A reducer's ring of "teeth" is forty loose rollers, and you have one of them to design. It lies in a half-round groove of 6 mm diameter in an iron housing, and is kept in endwise by two bearing rings 22 mm apart. Hardened steel lobes roll past and press it into the groove, with an estimated 1.2 kN at rated load and 4.6 kN in a shock. It should be free to turn in its groove, in grease.

Any play here shows up at the robot's arm, where the whole gear is allowed 1 arcmin, and the grooves vary by a few microns from one housing to the next. We use 800,000 a year.

At 800,000 a year a plain roller should start as wire, not as a turned bar. It is cropped from 100Cr6, squared in one blow, hardened through and ground centreless. Through-hardened bearing steel suits the line contact with the lobes.

The diameter is 5.998, so the pin has 0.002 in its groove: enough to turn, little enough for the backlash. Because the grooves vary, the pins are sorted in steps of 0.001, and each housing gets the class that fits it.

The length is 21.8, which leaves 0.2 between the bearing rings so they never clamp it. Both ends have a 0.3 chamfer, which helps the pin into its groove.

CAD program (CadQuery, mm):

```python
"""Ring pin."""

import cadquery as cq

SMALL_EDGE = 0.3
GROOVE_D = 6
PIN_PLAY = 0.002  # the pins are sorted in steps of 0.001, to 0.004 under, to suit the case and its discs
PIN_D, PIN_L = GROOVE_D - PIN_PLAY, 21.8

pin = (
    cq.Workplane("XY")
    .circle(PIN_D / 2)
    .extrude(PIN_L / 2, both=True)
    .faces("<Z or >Z")
    .edges()
    .chamfer(SMALL_EDGE)
)

result = pin
```
